One of the two side plates that form the fork of a powered knee. It is the outer plate on the left leg and the inner one on the right; 240 a year. Datum: knee axis, x forward, z up the thigh, in mm.

- Bearing 6004 (20 × 42 × 12) at (0, 0), flush with the plate's inner face, pushed in from there.
- Thigh sleeve, 40 wide, against the inner face from z 45 to 240; M5 threads at x 0, z 79, 105, 160, 225. On the left leg the first two also hold a cuff's clamp, 32 × 40, on the outer face.
- Drive anchor: 12 mm load pin at (50, 232), its keeper screw M4 at (32, 232), on the left leg only.
- M6 locking knob passes at (0, 195), on the left leg only.
- Cover standoffs M4 at z 55 and 135.
- Sensor board over the shaft's end, on the left leg only, on two M3 standoffs at (−18, 17) and (18, −17).
- Room: 20 outward from the inner face.
- Load: the drive pulls up to 2.7 kN between anchor and knee, half per plate.

Bearing seat and anchor hole must keep their distance under load, and the leg should stay light. That points to 6061-T6, milled from a block in two set-ups.

- **Body:** 8 thick and 40 wide, like the sleeve it lies on. The anchor stands 50 off the screw line, so 1.35 kN bends the plate with 68 N m: about 32 MPa.
- **Hub:** 60 across and 14 thick. It holds the 12 mm bearing and leaves a 2 mm lip with a 34 opening, against which the outer ring stops. The bore is 41.97 for a press fit, with a lead-in on the entry side.
- **Anchor lobe:** a forward ear with about 5 mm of metal at its thinnest round the pin. The pin's pressure is 1350 / (12 × 8) = 14 MPa.
- **Board holes:** four M3, 36 × 34 mm apart; the board uses two of them on the left leg.

Inside corners where hub and body meet have a 10 mm radius for the end mill.

The part in FreeCAD (millimetres):

```python
"""Knee plate b."""

import math
import FreeCAD as App
import Part
from FreeCAD import Vector

PLATE_T = 8
HUB_T = 14
HUB_R = 30
SLEEVE_HALF = 20
THIGH_SLEEVE, KNEE_SCREWS, KNEE_STANDOFFS, THIGH_LOCK = (45, 240), (79, 105, 160, 225), (55, 135), 195
ANCHOR = (50, 232)
ANCHOR_D = 12
ANCHOR_LUG = {"hip": (0, -18), "knee": (-18, 0)}
JOINT_BOARD_HOLES = [(-18, -17), (18, 17)]
LEAD_IN = 0.5  # chamfer on rods and seats
CLEAR = {3: 3.4, 4: 4.5, 5: 5.5, 6: 6.6, 8: 9, 10: 11, 12: 13.5, 16: 17.5}
BEARINGS = {6004: (20, 42, 12, 27), 6205: (25, 52, 15, 33.6), 7201: (12, 32, 10, 18.4)}
DOWN = Vector(0, 0, -1)
SIDES = (-1, 1)


def pressed(d):
    """The bore that holds a bought ring or dowel of diameter d (P7)."""
    return round(d - 0.03, 2)


def outline(corners):
    """Edges from the first corner to the last, those between (x, y, radius) rounded."""
    edges = []
    start = Vector(corners[0][0], corners[0][1], 0)
    for before, (x, y, radius), after in zip(corners, corners[1:-1], corners[2:]):
        corner = Vector(x, y, 0)
        u = (Vector(before[0], before[1], 0) - corner).normalize()
        v = (Vector(after[0], after[1], 0) - corner).normalize()
        half = u.getAngle(v) / 2
        reach = radius / math.tan(half)
        first, last = corner + u * reach, corner + v * reach
        middle = corner + (u + v).normalize() * (radius / math.sin(half) - radius)
        edges.append(Part.LineSegment(start, first).toShape())
        edges.append(Part.Arc(first, middle, last).toShape())
        start = last
    edges.append(Part.LineSegment(start, Vector(corners[-1][0], corners[-1][1], 0)).toShape())
    return edges


def neck(side, radius):
    """The inside corner between the hub and the sleeve's side, rounded for the end mill."""
    x = SLEEVE_HALF + radius
    y = math.sqrt((HUB_R + radius) ** 2 - x ** 2)
    centre = Vector(side * x, y, 0)
    on_hub = centre * (HUB_R / (HUB_R + radius))
    on_side = Vector(side * SLEEVE_HALF, y, 0)
    middle = centre + (on_hub + on_side - centre * 2).normalize() * radius
    return on_hub, middle, on_side


def holes(d, depth, points):
    return [Part.makeCylinder(d / 2, depth, Vector(x, y, 0), DOWN) for x, y in points]


# Inner face at z = 0, hub towards -z
w, (ax, az), top = SLEEVE_HALF, ANCHOR, THIGH_SLEEVE[1]
right, left = neck(1, 10), neck(-1, 10)
profile = [
    (w, right[2].y),
    (w, az - 55, 30),
    (ax + 13, az - 12, 10),
    (ax + 13, az + 12, 11),
    (w, top, 20),
    (-w, top - 2, 8),
    (-w, left[2].y),
]
edges = [Part.Arc(*right).toShape()]
edges += outline(profile)
edges.append(Part.Arc(left[2], left[1], left[0]).toShape())
edges.append(Part.LineSegment(left[0], right[0]).toShape())
plate = Part.Face(Part.Wire(edges)).extrude(DOWN * PLATE_T)

# The hub's seam is turned to the plate's side
hub = Part.makeCylinder(HUB_R, HUB_T, Vector(0, 0, -HUB_T))
hub.rotate(Vector(0, 0, 0), Vector(0, 0, 1), 90)
part = hub.fuse(plate).removeSplitter()

bore, outside, width, _ = BEARINGS[6004]
lug = ANCHOR_LUG["knee"]
cuts = holes(pressed(outside), width, [(0, 0)])
cuts += holes(34, HUB_T, [(0, 0)])
cuts += holes(ANCHOR_D, PLATE_T, [ANCHOR])
cuts += holes(CLEAR[5], PLATE_T, [(0, y) for y in KNEE_SCREWS])
cuts += holes(4, PLATE_T, [(0, y) for y in KNEE_STANDOFFS] + [(ax + lug[0], az + lug[1])])
cuts += holes(3, HUB_T, [(x * side, y) for x, y in JOINT_BOARD_HOLES for side in SIDES])
cuts += holes(CLEAR[6], PLATE_T, [(0, THIGH_LOCK)])
for tool in cuts:
    part = part.cut(tool)

# Lead-in at the mouth of the bearing seat
rims = [
    e for e in part.Edges
    if isinstance(e.Curve, Part.Circle)
    and abs(2 * e.Curve.Radius - pressed(outside)) < 0.001
    and e.Curve.Center.Length < 0.01
]
result = part.makeChamfer(LEAD_IN, rims)
Part.show(result)
```
